Design the outlet that shapes soft ice cream as it drops into a paper cup. Staff unscrew it by hand every day to wash it.

Measure from the underside of the freezer's head, on the outlet's axis. The head has an M20 x 1.5 thread, 10 mm long, going up; right above it, 10 mm up, a piston comes down to shut the outlet. The cup's rim comes up to 21 mm below the head for filling. When the service door swings open, a guard passes between 6.5 and 8 mm below the head, and its slot for the outlet is 34 mm wide.

The ice cream comes at about -6 °C and up to 0.5 bar, 70 g at a time, and should fall as a ribbed strand. Food contact throughout. 200 a year.

Food-grade acetal turns cleanly, takes a thread and stays tough in the cold. The nozzle is turned and threaded, and the star is then broached.

The star has six points, 14 mm over the tips and 9.2 mm in the valleys, with an area of 97 mm². Only the last 5 mm are star-shaped. Above them the throat is a plain 14.5 mm bore, so the broach has a short cut and a brush gets in.

The threaded end reaches 9 mm up, 1 mm short of the piston. A 28 mm collar gives fingers a grip and stops against the head. Below it the body tapers to 20 mm at the tip, 10 mm down: 11 mm over the cup, and about 4 mm clear of the guard's slot on either side. The thinnest wall, at the thread's undercut, is 1.55 mm; 0.5 bar hardly loads it.

The model, in CadQuery:

```python
"""Nozzle."""

import math
import cadquery as cq

NOZZLE_THREAD = 20
NOZZLE = [(0, -10), (10, -10), (14, -5), (14, 0), (8.8, 0), (8.8, 2.5), (NOZZLE_THREAD / 2, 2.5), (NOZZLE_THREAD / 2, 8), (9, 9), (0, 9)]
STAR = [(r * math.cos(math.radians(30 * i)), r * math.sin(math.radians(30 * i))) for i, r in enumerate((7, 4.6) * 6)]
STAR_L, THROAT_D = 5, 14.5

star = cq.Workplane("XY").polyline(STAR).close().extrude(10, both=True)
throat = cq.Workplane("XY", origin=(0, 0, NOZZLE[0][1] + STAR_L)).circle(THROAT_D / 2).extrude(20)

nozzle = (
    cq.Workplane("XZ")
    .polyline(NOZZLE)
    .close()
    .revolve(360, (0, 0, 0), (0, 1, 0))
    .cut(star)
    .cut(throat)
)

result = nozzle
```
